- Hand-turned lead screw that moves a tape guide rail for tapes of 8 to 72 mm, and holds it there without a lock.
- Datum: front face of the rear bearing; distances run forward.
- Rear bearing 698 (bore 8, inner ring 11.5 mm across), from 0 back to 6 mm.
- Front bearing 698, from 135.5 to 141.5 mm. Its support is pushed on last.
- Both bearings together hold the screw endways.
- Brass nut, Tr12x2, thread 18 mm long: at 27 to 45 mm for the narrowest tape, 91 to 109 mm for the widest. The rail has a 13 mm hole.
- Belt pulley, bore 8, 14 mm wide, middle at 154.5 mm; it turns a second screw 1:1.
- Knob, 41 mm across, blind bore 8 from 162.5 to 180.5 mm. Set screws hold pulley and knob.
- Torque: 50 N at the knob's rim, 1 N m.
- Greased twice a year. 200 a year.

The rail has to stay where the hand leaves it. Tr12x2 has a lead angle of 3.3°, so any friction above 0.06 locks it, and 64 mm of travel takes 32 turns. I turn the screw from 303, which needs no plating on its flanks, with a centre hole in each end for support.

The thread runs from 23.5 to 115.5 mm. That covers the nut at both ends of its travel, with 3.5 mm to spare at the rear and 6.5 mm in front. On either side a 9.4 mm neck lies just below the 9.5 mm thread root, so the tool runs out freely. The necks end 135.5 mm apart and bear on the bearings' inner rings, which locates the screw endways.

The rear journal is 8.008 mm, a light press. The front one is 7.992 mm, so the support slides on.

One flat, 0.5 mm deep and 29 mm long, serves both set screws. Taken as 7.5 mm round, the shaft there sees 12 MPa from 1 N m.

The model, in build123d:

```python
"""Width screw. Z points to the rear; the datum, the front face of the rear bearing, lies at z = 9.5."""

from functools import cache
from math import acos, radians, sin, tan
from build123d import *

SEAT = 0.008
CENTRE_D = 3
RAIL_IN = 9.5
LEAD, TR_D, TR_FLANK, TR_GAP = 2, 12, 15, 1.03  # Tr12x2, ISO 2904; the groove is TR_GAP wide on the pitch line, which leaves 0.06 of backlash
TR_PITCH_D = TR_D - LEAD / 2
TR_ROOT_D = TR_D - LEAD - 0.5
THREAD_FRONT, THREAD_REAR, THREAD_START, SCREW_END = -106, -14, -107.5, RAIL_IN + 7
WIDTH_PULLEY_Y = -145
WIDTH_KNOB_Y = -153
SCREW_FRONTS = [WIDTH_KNOB_Y - 16, WIDTH_PULLEY_Y - 8]
SUPPORT_Y = -126
CUT = Mode.SUBTRACT


def up(x, y, z, turn=0):
    return Pos(x, y, z) * Rot(0, 0, turn)


def down(x, y, z, turn=0):
    return Pos(x, y, z) * Rot(180, 0, 0) * Rot(0, 0, turn)


def outline(*corners, datum=(0, 0)):
    """A face through corners (x, y) or (x, y, radius)."""
    spots = [Vector(c[0] - datum[0], c[1] - datum[1]) for c in corners]
    ends = []
    with BuildSketch() as sketch:
        with BuildLine():
            for k, (spot, corner) in enumerate(zip(spots, corners)):
                if len(corner) == 2:
                    ends.append((spot, spot))
                    continue
                a, b = (spots[k - 1] - spot).normalized(), (spots[(k + 1) % len(spots)] - spot).normalized()
                half, r = acos(a.dot(b)) / 2, corner[2]
                ends.append((spot + a * (r / tan(half)), spot + b * (r / tan(half))))
                ThreePointArc(ends[-1][0], spot + (a + b).normalized() * (r / sin(half) - r), ends[-1][1])
            for k in range(len(ends)):
                if (ends[k - 1][1] - ends[k][0]).length > 1e-6:
                    Line(ends[k - 1][1], ends[k][0])
        make_face()
    return sketch.sketch


def block(x0, x1, y0, y1, z0, z1, mode=Mode.ADD):
    with Locations((x0, y0, z0)):
        Box(x1 - x0, y1 - y0, z1 - z0, align=Align.MIN, mode=mode)


def revolved(*corners, mode=Mode.ADD):
    """Revolves corners (r, z) about Z."""
    revolve(Plane.XZ * outline(*corners), Axis.Z, mode=mode)


def turned(start, *steps, bore=0, edge=0.3, broken=0):
    """A stepped round along Z from start; each step is (diameter, where it ends).
    Both ends are chamfered by edge; the shoulders and the mouths of the bore by broken."""
    corners, z = [], start
    for k, (d, end) in enumerate(steps):
        r = d / 2
        near, far = [edge if not 0 <= n < len(steps) else broken * (d - steps[n][0] > 3 * broken) for n in (k - 1, k + 1)]
        corners += [(r - near, z)] * bool(near) + [(r, z + near), (r, end - far)] + [(r - far, end)] * bool(far)
        z = end
    r = bore / 2
    inside = [(r + broken, z), (r, z - broken), (r, start + broken), (r + broken, start)] if bore and broken else [(r, z), (r, start)]
    revolved(*corners, *inside)


def sink(places, *corners):
    """Cuts holes whose half section runs through corners (r, z)."""
    tool = Solid.revolve((Plane.XZ * outline((0, 0), *corners)).face(), 360, Axis.Z)
    with Locations(*places):
        add(tool, mode=CUT)


def centre_holes(*places):
    sink(places, (CENTRE_D / 2, 0), (0, -CENTRE_D / 2 / tan(radians(30))))


def flat(d, z0, z1):
    """A flat 0.5 deep toward +x, for a set screw."""
    block(d / 2 - 0.5, d, -d, d, z0, z1, CUT)


def helical_groove(root_d, mouth_d, z0, turns):
    """Cuts the right-hand groove of the trapezoidal thread, whose middle starts at z0 on +x."""
    half = lambda d, way: TR_GAP / 2 + way * abs(d - TR_PITCH_D) / 2 * tan(radians(TR_FLANK))
    section = [(root_d / 2, -half(root_d, -1)), (mouth_d / 2, -half(mouth_d, 1)), (mouth_d / 2, half(mouth_d, 1)), (root_d / 2, half(root_d, -1))]
    path = Wire([Edge.make_helix(LEAD, LEAD, min(root_d, mouth_d) / 2)])
    one_turn = Solid.sweep((Plane.XZ * outline(*section)).face(), path, is_frenet=True)
    with Locations(*[(0, 0, z0 + LEAD * k) for k in range(turns)]):
        add(one_turn, mode=CUT)


def screw_blank(end):
    """A width screw before it is threaded. The necks bear on the inner rings of its bearings."""
    neck = TR_ROOT_D - 0.1
    with BuildPart() as blank:
        turned(end, (8 - SEAT, SUPPORT_Y), (neck, THREAD_FRONT), (TR_D, THREAD_REAR), (neck, RAIL_IN), (8 + SEAT, SCREW_END), edge=0.5)
        chamfer([edge for edge in blank.edges().filter_by(GeomType.CIRCLE) if edge.radius > TR_PITCH_D / 2], 1.1)
        centre_holes(down(0, 0, end), up(0, 0, SCREW_END))
    return blank.part


@cache
def lead_screw():
    """What both width screws have behind the pulley."""
    blank = screw_blank(WIDTH_PULLEY_Y)
    with BuildPart() as screw:
        add(blank)
        helical_groove(TR_ROOT_D, TR_D + 0.4, THREAD_START, (THREAD_REAR - THREAD_FRONT) // LEAD + 2)
    return screw.part


def screw_end(end):
    add(lead_screw())
    turned(end, (8 - SEAT, WIDTH_PULLEY_Y + 4), edge=0.5)
    flat(8, end, WIDTH_PULLEY_Y + 5)
    centre_holes(down(0, 0, end))


with BuildPart() as screw:
    screw_end(SCREW_FRONTS[0])

result = screw.part
```
